Design the pinion that drives a lifting rack. Two sit on one shaft; positions are along the shaft from the reducer's middle.

- Rack: module 5, 20 degrees, 50 mm wide, tempered alloy steel, centred at 400 mm.
- Shaft: 40 mm, with a 12 × 8 × 63 key centred at 410 mm; 5 mm of the key lies in the shaft.
- At one of the two, a spacer ends at 372 mm; at both, a fixed arm begins at 460.

The shaft turns at 35.5 rpm and brings at most 350 N m to each pinion. We need at least 160 mm/s at the rack, and at least 7.3 kN from that torque after 4% loss. The mesh needs 0.3 mm of backlash. The pinion mustn't creep along the shaft. Cement dust gets in, and greasing is by hand. 40 a year.

Speed and force leave one tooth count. At module 5, 17 teeth give only 158 mm/s, and 19 give 7.1 kN. Eighteen give 167 mm/s and 7.5 kN, and need no profile shift to avoid undercut.

The toothed part is 56 mm wide, 3 mm more than the rack at each side. At 7.8 kN the tooth root sees about 100 MPa. Wear in dust matters more, so I take 42CrMo4, turned and hobbed, with induction-hardened teeth and a bore ground afterwards.

A 22 mm hub makes the pinion 78 mm long, from 372 to 450 mm, which covers the whole key and clears the arm by 10. The key's flank carries 17.5 kN over 51 × 3 mm, 114 MPa. The hub is 70 mm in diameter, below the 77.5 mm root circle, so the hob can run out over it. An M8 set screw in the hub presses on the key and stops creep.

The part in FreeCAD (millimetres):

```python
"""Lift pinion, along z from its toothed end, which sits 372 mm from the reducer's middle; the hub points away from the reducer."""

import math
import FreeCAD as App
import Part
from FreeCAD import Vector

X = Vector(1, 0, 0)
Z = Vector(0, 0, 1)
PRESSURE_ANGLE = 20
LIFT_BACKLASH = 0.3
ROOT_FILLET = 0.42
LIFT_MODULE, LIFT_TEETH, LIFT_FACE, LIFT_HUB = 5, 18, 56, (70, 22)
SHAFT_KEY = (12, 8, 5, 3.3)
SHAFT_D = 40
SET_SCREW_Z = LIFT_FACE + LIFT_HUB[1] / 2
EDGE = 0.5


def gear(module, teeth, backlash, width):
    """An involute spur gear with a tooth on +x."""
    pitch_r, alpha = module * teeth / 2, math.radians(PRESSURE_ANGLE)
    base_r, root_r, tip_r = pitch_r * math.cos(alpha), pitch_r - 1.25 * module, pitch_r + module

    def point(radius, tooth, side):
        roll = math.acos(min(base_r / radius, 1))
        half = (math.pi * module / 2 - backlash) / (2 * pitch_r) + math.tan(alpha) - alpha - math.tan(roll) + roll
        flare = 0.1 * max(base_r - radius, 0) / radius  # below the base circle
        angle = 2 * math.pi * tooth / teeth + side * (half + flare)
        return Vector(radius * math.cos(angle), radius * math.sin(angle), 0)

    radii = [base_r + (tip_r - base_r) * (k / 5) ** 1.5 for k in range(6)]
    edges = []
    for tooth in range(teeth):
        rising, falling = Part.BSplineCurve(), Part.BSplineCurve()
        rising.interpolate([point(r, tooth, -1) for r in radii])
        falling.interpolate([point(r, tooth, 1) for r in reversed(radii)])
        edges += [
            Part.LineSegment(point(root_r, tooth, -1), point(base_r, tooth, -1)).toShape(),
            rising.toShape(),
            Part.Arc(point(tip_r, tooth, -1), point(tip_r, tooth, 0), point(tip_r, tooth, 1)).toShape(),
            falling.toShape(),
            Part.LineSegment(point(base_r, tooth, 1), point(root_r, tooth, 1)).toShape(),
            Part.Arc(point(root_r, tooth, 1), point(root_r, tooth + 0.5, 0), point(root_r, tooth + 1, -1)).toShape(),
        ]
    blank = Part.Face(Part.Wire(edges)).extrude(Z * width)
    roots = [e for e in blank.Edges
             if abs(e.CenterOfMass.z - width / 2) < 0.01
             and math.hypot(e.CenterOfMass.x, e.CenterOfMass.y) < root_r + 0.01]
    return blank.makeFillet(min(ROOT_FILLET * module, 0.9 * (base_r - root_r)), roots)


def keyed_bore(shape, diameter, key, z0, z1):
    hole = Part.makeCylinder(diameter / 2, z1 - z0, Vector(0, 0, z0))
    keyway = Part.makeBox(diameter / 2 + key[3], key[0], z1 - z0, Vector(0, -key[0] / 2, z0))
    return shape.cut(hole).cut(keyway)


def lead_in(shape, diameter, z, way, size=EDGE):
    """Chamfers the mouth of a bore that opens upward (way 1) or downward (-1) at z."""
    r0, r1 = (diameter / 2, diameter / 2 + size)[::way]
    return shape.cut(Part.makeCone(r0, r1, size, Vector(0, 0, min(z, z - way * size))))


length = LIFT_FACE + LIFT_HUB[1]
hub = Part.makeCylinder(LIFT_HUB[0] / 2, LIFT_HUB[1], Vector(0, 0, LIFT_FACE))
hub = hub.makeChamfer(1, [e for e in hub.Edges if abs(e.CenterOfMass.z - length) < 0.01])

piece = gear(LIFT_MODULE, LIFT_TEETH, LIFT_BACKLASH, LIFT_FACE).fuse(hub).removeSplitter()
piece = keyed_bore(piece, SHAFT_D, SHAFT_KEY, 0, length)
piece = lead_in(piece, SHAFT_D, 0, -1, 1)
piece = piece.cut(Part.makeCylinder(8 / 2, LIFT_HUB[0], Vector(0, 0, SET_SCREW_Z), X))

result = piece.removeSplitter()
Part.show(result)
```
